A lit sword badge on a drone's belly needs a lens that fills its window flush and hides the separate lamps. The window goes through a 2.5 mm plate. From the middle of the drone's electronics stack, y to the nose, half its outline is (2.1, 13.6), (1.6, 9), (1.6, 5.9), (3.7, 5.5), (4.2, 3.1), (5.2, 3.1), (5.5, 6.4), (7.5, 3.2), (7.2, −0.6), (4.5, −3.4), (4.4, 0.2), (2.9, 0.2), (2, −0.9), (2.8, −2.4), (2.1, −6.3), (2.7, −9), (2.6, −15), (0, −19.6). These corners are rounded, in the same order, by 1.8, 3, 0.3, 1.2, 0.4, 0.4, 0.62, 3, 3, 0.62, 0.6, 0.6, 0.3, 0.7, 4, 4, 5 and 0.7 mm. Behind the plate is a room 12 mm wide from y 27.5 to −20.5, widening to 17.4 mm between y 6.6 and −4.6. Its four inward corners are rounded by 0.8 mm, the others by 1.7 mm. A sprung lamp board lies 4 mm behind the plate, with lamps on the middle line at y 9, 1, −7 and −15. Its plug is pushed in from behind at y 23.5, and the lens must back the board. Yearly need: 1,500.

Milky polycarbonate scatters the light of the four lamps and stands knocks on the belly. The sword's outline has too many small corners to machine cheaply 1,500 times, so the lens is injection moulded in one piece.

It has three levels. The sword stands 2.5 mm high, flush with the plate, with 0.2 mm of play all round at its foot. Behind it a 1.4 mm flange fills the room, also with 0.2 mm of play, and is too large to fall out through the window. Where the sword's guard spreads to 15 mm, the flange uses the room's wider part to keep a rim behind the plate.

Two legs, 1.3 mm wide and 2.6 mm high, reach back to the board: 1.4 + 2.6 = 4 mm. They run along its edges, clear of the lamps, and as far as y 25.8, so they support it on both sides of the plug. The gap they keep also lets the light spread before it meets the flange. The legs have 1° of draft. The sides of the sword and the flange have 1° too, narrowing toward the belly; with none, they would scuff as they leave the mould. This takes only 0.04 mm a side off the sword's face, where the play is 0.24 mm.

CAD program (CadQuery, mm):

```python
"""Sword lens. Fills the sword window flush; its two legs stand on the light board, and back it when the plug goes in."""

import math
import cadquery as cq

BOTTOM_T = 2.5
ARM_T = 6  # depth of the room behind the plate
PLAY, CUT_PLAY = 0.1, 0.2  # a side; the larger one where two outlines meet
DRAFT = 1
SWORD_HALF = [(2.1, 13.6, 1.8), (1.6, 9, 3), (1.6, 5.9, 0.3), (3.7, 5.5, 1.2), (4.2, 3.1, 0.4), (5.2, 3.1, 0.4),
              (5.5, 6.4, 0.62), (7.5, 3.2, 3), (7.2, -0.6, 3), (4.5, -3.4, 0.62), (4.4, 0.2, 0.6), (2.9, 0.2, 0.6),
              (2, -0.9, 0.3), (2.8, -2.4, 0.7), (2.1, -6.3, 4), (2.7, -9, 4), (2.6, -15, 5), (0, -19.6, 0.7)]  # tips rounded
LIGHT_HALF_W, LIGHT_FRONT, LIGHT_REAR, LIGHT_R = 6, 27.5, -20.5, 1.7
LIGHT_WINGS = [(LIGHT_HALF_W, 6.6, 0.8), (8.7, 6.6, LIGHT_R), (8.7, -4.6, LIGHT_R), (LIGHT_HALF_W, -4.6, 0.8)]
LIGHT_BOARD_T = 1
LIGHT_PAD_FITTED = 1
LENS_T, LENS_LEG = 1.4, 1.3


def outline(corners, z=0):
    """A wire through the corners, each rounded by its radius."""
    points = [cq.Vector(*c[:2]) for c in corners]
    arcs = []
    for before, point, after, corner in zip(points[-1:] + points, points, points[1:] + points[:1], corners):
        a, b = (point - before).normalized(), (after - point).normalized()
        half_turn, radius = a.getAngle(b) / 2, corner[2]
        reach = radius * math.tan(half_turn)
        middle = point + (b - a).normalized() * (radius / math.cos(half_turn) - radius)
        arcs.append([(p.x, p.y) for p in (point - a * reach, middle, point + b * reach)])
    wire = cq.Workplane("XY", origin=(0, 0, z)).moveTo(*arcs[-1][2])
    for start, middle, end in arcs:
        wire = wire.lineTo(*start).threePointArc(middle, end)
    return wire.close().val()


def flipped(points):
    return [(-x, *rest) for x, *rest in points]


def whole(half):
    """The symmetric outline of a left half."""
    return half + flipped([c for c in half[::-1] if c[0]])


def pairs(*points):
    """Each place, and its twin on the right side."""
    return [p for x, y in points for p in ((x, y), (-x, y))]


def grown(corners, by):
    """The outline moved outward all round."""
    points = [cq.Vector(*c[:2]) for c in corners]
    way = math.copysign(1, sum(a.cross(b).z for a, b in zip(points, points[1:] + points[:1])))
    moved = []
    for before, point, after, corner in zip(points[-1:] + points, points, points[1:] + points[:1], corners):
        a, b = (point - before).normalized(), (after - point).normalized()
        shift = (a + b).cross(cq.Vector(0, 0, way)) * (by / (1 + a.dot(b)))
        radius = corner[2] and max(corner[2] + math.copysign(1, a.cross(b).z) * way * by, 0)
        moved.append((point.x + shift.x, point.y + shift.y, radius))
    return moved


def drafted(corners, start, end):
    """A solid from the outline at the height start to end, where the draft has narrowed it."""
    narrowed = grown(corners, -abs(end - start) * math.tan(math.radians(DRAFT)))
    return cq.Workplane(obj=cq.Solid.makeLoft([outline(corners, start), outline(narrowed, end)], True))


LIGHT_ROOM = whole([(LIGHT_HALF_W, LIGHT_FRONT, LIGHT_R), *LIGHT_WINGS, (LIGHT_HALF_W, LIGHT_REAR, LIGHT_R)])

leg = ARM_T - LIGHT_PAD_FITTED - LIGHT_BOARD_T - LENS_T
plate = drafted(grown(LIGHT_ROOM, -CUT_PLAY), 0, LENS_T)
sword = drafted(grown(whole(SWORD_HALF), -CUT_PLAY), LENS_T, LENS_T + BOTTOM_T)
legs = (
    cq.Workplane("XY")
    .pushPoints(pairs((LIGHT_HALF_W - CUT_PLAY - PLAY - LENS_LEG / 2, (LIGHT_FRONT + LIGHT_REAR) / 2)))
    .rect(LENS_LEG, LIGHT_FRONT - LIGHT_REAR - 2 * LIGHT_R)
    .extrude(-leg, taper=DRAFT)
)

result = plate.union(sword).union(legs)
```
